- A flat apron in front of an underwater vehicle's sample basket. The arm lays samples on it or pushes them over it into the basket.
- Datum: at the front inboard corner of the basket's floor, 3 mm in from both edges; x outboard, y aft. The floor is stainless steel mesh, 1 mm thick, with webs 1.8 mm wide and 15 mm apart. Its front edge runs 3 mm forward of the line from the datum (0, 0) to (282, 108), and the apron is welded beneath it.
- A 4 mm stainless rod from the basket's rim comes down on it between (243, -59) and (264, -66) and is welded there.
- Room: a frame tube begins at x = 289; a deck at the same level begins at y = 126. The seabed is 32 mm below the floor when the vehicle lands.
- It should reach at least 150 mm forward of the datum.
- Netting may be laced along its back and both sides with thin cord.
- Load: a 2 kg stone on the front edge.
- Sea water; six a year.

Welding to a stainless basket in sea water settles the material: 316 sheet. At six a year it is cut by laser, with no folds.

The back edge follows the floor's slanting front and lies about 15 mm under it, enough for a lapped weld. From there the outline narrows to a 72 mm nose, 174 mm forward of the datum. It stays 3 mm from the frame tube and 4 from the deck.

Thickness is 1.5 mm. A 2 kg stone on the middle of the nose acts 231 mm from the floor's edge. Without the rod this bends the root with 4.5 N m. The apron itself would bear that: the back row of holes leaves 245 mm of its width, at 48 MPa. The mesh floor behind it would not: its webs add up to only 36 mm across, which makes some 750 MPa, and it would fold. So the rod is needed: it stands 146 mm out from the floor's edge and holds up about 31 N. It must be welded at both ends before anything is laid on the apron.

Holes of 3 mm take the lacing: 19 along the back and 10 along each side. Corners are rounded to 4 mm and edges deburred, since hands reach in here. The scoop is painted.

It has no lip, so samples slide in easily, but a round one can also roll off.

The part in CadQuery (millimetres):

```python
"""Scoop."""

import cadquery as cq

BASKET = [(40, 174), (322, 282), (322, 462), (145, 462)]
SCOOP, SCOOP_T = [(36, 170), (165, 80), (205, 0), (277, 0), (326, 140), (326, 296), (44, 189)], 1.5
LACING, LACE_D = [((66, 174), (316, 270), 19), ((52, 166), (164, 88), 10), ((310, 256), (310, 126), 10)], 3  # rows of holes in the scoop: from, to, count


def from_corner(points):
    return [(x - BASKET[0][0], y - BASKET[0][1]) for x, y in points]


scoop = cq.Workplane("XY").polyline(from_corner(SCOOP)).close().extrude(SCOOP_T).edges("|Z").fillet(4)
for *ends, count in LACING:
    a, b = (cq.Vector(*p) for p in from_corner(ends))
    row = [a + (b - a) * (k / (count - 1)) for k in range(count)]
    scoop = scoop.faces(">Z").workplane(origin=(0, 0, 0)).pushPoints(row).hole(LACE_D)

result = scoop
```
